We need a piece to take up the length tolerance at a servo motor's front bearing. The bearing's outer ring is 85 mm across and sits in a bore of 85.02 mm. In front of it stands the end of a retainer's spigot, a ring from about 78 to 83.9 mm across. The nominal gap between spigot and bearing is 0.35 mm, and it varies from motor to motor. After fitting, 0.05 mm of end play must remain. The piece doesn't turn. It passes on about 300 N of steady axial push and must not touch the bearing's seals or inner ring, which lie inside 74 mm. It works in grease at up to about 100 °C. 4,000 a year.

The gap is 0.35 mm and 0.05 mm must stay open, so the nominal thickness is 0.3 mm. As the gap varies, the thickness is picked for each motor from strip of different gauges, and only the outline stays constant.

A plain flat ring does the job. Its outside is 84.6 mm, which drops into the 85.02 mm bore with 0.2 mm all round. Its bore is 78 mm, matching the spigot and 2 mm a side clear of the seals. The land is 3.3 mm wide, and 300 N over the 750 mm² that meets the spigot is only about 0.4 MPa, so soft DC01 strip is enough. Laser cutting gives every gauge the same outline without a tool.

The model, in CadQuery:

```python
"""Shim."""

import cadquery as cq

FRONT_BEARING = (45.0, 85.0, 19.0)
SHIM_T = 0.3
SHIM_ID = 78.0

result = (
    cq.Workplane("XY")
    .circle((FRONT_BEARING[1] - 0.4) / 2)
    .circle(SHIM_ID / 2)
    .extrude(SHIM_T)
)
```
